We need a support that carries the rear end of a light rope cover above a steel beam. Take the middle of the beam's flat top face as datum; the flat is 134 mm wide.

- The cover is a channel, open downwards, 96 mm wide inside. Its roof's underside lies 51 mm above the face. It has two 6.6 mm holes, 42 mm either side of the middle, and is taken off for inspection.
- Two 4 mm ropes run lengthwise through the support, 19 to 26 mm above the face and within 15 mm of the middle. They must never touch it.
- Two 4 mm air tubes lie on the face side by side, centred 27.8 and 32.2 mm from the middle.

The only load is the cover. The beam is welded and painted before the ropes go in. 150 a year.

The support has to stand astride ropes and tubes, so it is an arch. I cut it from 10 mm S235 plate by laser and weld its feet to the beam; it is painted with it.

It is 51 mm high and 95 wide, which leaves 0.5 mm to the cover on each side. The outer tube ends 34.2 mm from the middle, so the window is 72 mm wide and clears it by 1.8. That leaves legs of 11.5 mm. The top bar is 8 mm deep, and its underside stays 17 mm above the ropes.

The cover's screws go into M5 threads in the top edge, straight down into the legs, where there is depth for 10 mm of thread. In 10 mm plate each thread keeps 2.5 mm of wall on both sides. The window's upper corners have a 4 mm radius.

CAD program (CadQuery, mm):

```python
"""Rear bridge. x runs across the beam, y up and z along it; y = 0 at the bridge's top, 51 above the beam's face."""

import cadquery as cq

G18, G14, G38 = 9.73, 13.16, 16.66
PITCH = {4: 0.7, 5: 0.8, 6: 1, 8: 1.25, 10: 1.5, 12: 1.75, 16: 2, G18: 0.907, G14: 1.337, G38: 1.337}
CORE = {4: 3.3, 5: 4.2, 6: 5, 8: 6.8, 10: 8.5, 12: 10.2, 16: 14, G18: 8.8, G14: 11.8, G38: 15.25}
BEAM = 150
HALF = BEAM / 2
COVER_T = 2
COVER_TOP = 128
BRIDGE_T = 10
BRIDGE_W = 95
BRIDGE_WINDOW = 72
COVER_SCREW_Y = 42
SIDES = (-1, 1)


def tapped(size, depth):
    """Blind threads, drilled three pitches deeper."""
    core = CORE[size]
    drilled = depth + 3 * PITCH[size]
    return (
        cq.Workplane("XY")
        .polyline([(0, 0), (size / 2, 0), (size / 2, -depth), (core / 2, -depth),
                   (core / 2, -drilled), (0, -drilled - 0.3 * core)])
        .close()
        .revolve(360, (0, 0), (0, 1))
    )


foot = HALF

height = COVER_TOP - COVER_T - foot
piece = (
    cq.Workplane("XY")
    .polyline([(-BRIDGE_W / 2, -height), (-BRIDGE_WINDOW / 2, -height), (-BRIDGE_WINDOW / 2, -8), (BRIDGE_WINDOW / 2, -8),
               (BRIDGE_WINDOW / 2, -height), (BRIDGE_W / 2, -height), (BRIDGE_W / 2, 0), (-BRIDGE_W / 2, 0)])
    .close()
    .extrude(BRIDGE_T / 2, both=True)
    .edges("|Z")
    .edges(cq.selectors.BoxSelector((-BRIDGE_WINDOW / 2 - 1, -9, -BRIDGE_T), (BRIDGE_WINDOW / 2 + 1, -7, BRIDGE_T)))
    .fillet(4)
)
for side in SIDES:
    piece = piece.cut(tapped(5, 10).translate((side * COVER_SCREW_Y, 0, 0)))

result = piece
```
